Gripper piston, working both ways at up to 8 bar; 800 a year. Datum: its underside, on the cylinder's axis.

It slides 24 mm in a hard-anodised oval bore, 19 × 22 mm, on an 18 × 1.5 O-ring. The rod, 4.96 mm, stands on its crown at 18 mm and guides it. The crown also lands on a bush there. A shoulder screw of 3.97 mm runs from the rod down the axis, sealed by a 4 × 1 O-ring.

Round this screw lies a damper sleeve, 8 mm outside, pressing upward with up to 400 N. It must be held with its upper end at 14.5 mm. A cap of 8.85 mm diameter follows it in from below, with an 11 mm flange that can come up to the datum.

Magnetic switches lie beside the bore, 14.4 mm from the axis across the 19 mm width. They need four 4 × 1 mm disc magnets in the piston. Up to 90 °C.

The piston is hat-shaped: a low oval flange for seal and magnets, and a hollow boss for the damper. 6061-T6 keeps the moving mass low. Boss and pocket are turned from bar, the oval and its groove are milled, and the piece is hard anodised except in the screw's hole and the small O-ring's seat.

The flange stays 0.15 mm clear of the bore all round, because the rod guides it and the seal centres it. The groove leaves 1.3 mm for the 1.5 mm cord, a squeeze of 13%.

The pocket is 9 mm wide and 14.5 mm deep, in a 12.5 mm boss, so its wall is 1.75 mm thick. The small O-ring sits in an open seat in the pocket's floor, and the damper shuts it in, so no inner groove has to be cut.

The magnets sit in pairs near the two switch sides. Their holes are 1.2 mm deep, so the discs lie 0.2 mm below the face and the cap's flange can't strike them.

The model, in FreeCAD:

```python
"""Piston."""

import math

import FreeCAD as App
import Part
from FreeCAD import Vector

HOLE_LEAD = 0.2
LEAD = 0.3
EDGE_BREAK = 0.2
BORE_R, OVAL, BORE_TOP = 9.5, 3, 49.6  # oval bore 19 x 22, long in Y, polished to Ra 0.4 before and after the hard coat
SEAL_LEAD_ANGLE = 30
SEAL_LEAD = 1 / math.tan(math.radians(SEAL_LEAD_ANGLE))  # length of a cone for each mm that it narrows
BUSH_FLANGE_T = 0.8
STROKE = 24
DISH_Z = 4.8
CAP_FLANGE_T = 1.2
CAP_GAP = 0.8
PISTON_CLOSED_Z = DISH_Z + CAP_FLANGE_T + CAP_GAP  # the cap lands on the cover, and the piston can run on by CAP_GAP against the damper
PISTON_R, FLANGE_H = BORE_R - 0.15, 4.6  # carried by the rod and centred by its seal, clear of the bore
PISTON_H = BORE_TOP - BUSH_FLANGE_T - STROKE - PISTON_CLOSED_Z
BOSS_D, BOSS_H, NECK_D = 12.5, 16.5, 9
POCKET_D, POCKET_H, STEM_HOLE = 9, 14.5, 4
PISTON_GROOVE_R = 8.2
PISTON_GROOVE_Z = 1.7
PISTON_GROOVE_W = 1.9
STEM_SEAL_D = 5.6
STEM_SEAL_W = 1.5
MAGNET_HOLE = 4.1
MAGNET_DEPTH = 1.2
MAGNET_PLACES = [(x, y) for x in (6.7, -6.7) for y in (2.4, -2.4)]  # all the same pole down; 4.2 mT in each sensor slot


def turned(*points):
    """A solid of revolution about Z through (radius, z) points."""
    outline = [Vector(r, 0, z) for r, z in points]
    face = Part.Face(Part.makePolygon(outline + outline[:1]))
    return face.revolve(Vector(0, 0, 0), Vector(0, 0, 1), 360)


def oval_slab(r, z, height):
    y = OVAL / 2
    a, b = Vector(r, y, z), Vector(-r, y, z)
    c, d = Vector(-r, -y, z), Vector(r, -y, z)
    outline = Part.Wire([
        Part.Arc(a, Vector(0, y + r, z), b).toShape(),
        Part.LineSegment(b, c).toShape(),
        Part.Arc(c, Vector(0, -y - r, z), d).toShape(),
        Part.LineSegment(d, a).toShape(),
    ])
    return Part.Face(outline).extrude(Vector(0, 0, height))


boss, neck, pocket, stem, seal = BOSS_D / 2, NECK_D / 2, POCKET_D / 2, STEM_HOLE / 2, STEM_SEAL_D / 2
seal_top = POCKET_H + STEM_SEAL_W

# Oval flange with the seal's groove
piston = oval_slab(PISTON_R, 0, FLANGE_H)
rims = [e for e in piston.Edges if e.CenterOfMass.z < 0.01 or e.CenterOfMass.z > FLANGE_H - 0.01]
piston = piston.makeChamfer(EDGE_BREAK, rims)
groove = oval_slab(BORE_R, PISTON_GROOVE_Z, PISTON_GROOVE_W).cut(oval_slab(PISTON_GROOVE_R, PISTON_GROOVE_Z, PISTON_GROOVE_W))
piston = piston.cut(groove)

# Boss, hollow for the damper and the stem seal; the rod's end stands on its crown
piston = piston.fuse(turned((0, FLANGE_H), (boss, FLANGE_H), (boss, BOSS_H - LEAD), (boss - LEAD, BOSS_H), (neck, BOSS_H), (neck, PISTON_H - LEAD), (neck - LEAD, PISTON_H), (0, PISTON_H))).removeSplitter()
piston = piston.cut(turned((0, 0), (pocket + LEAD, 0), (pocket, LEAD), (pocket, POCKET_H), (seal + HOLE_LEAD, POCKET_H), (seal, POCKET_H + HOLE_LEAD * SEAL_LEAD), (seal, seal_top),
                           (stem, seal_top), (stem, PISTON_H), (0, PISTON_H)))
for x, y in MAGNET_PLACES:
    piston = piston.cut(Part.makeCylinder(MAGNET_HOLE / 2, MAGNET_DEPTH, Vector(x, y, 0)))

result = piston.removeSplitter()
Part.show(result)
```
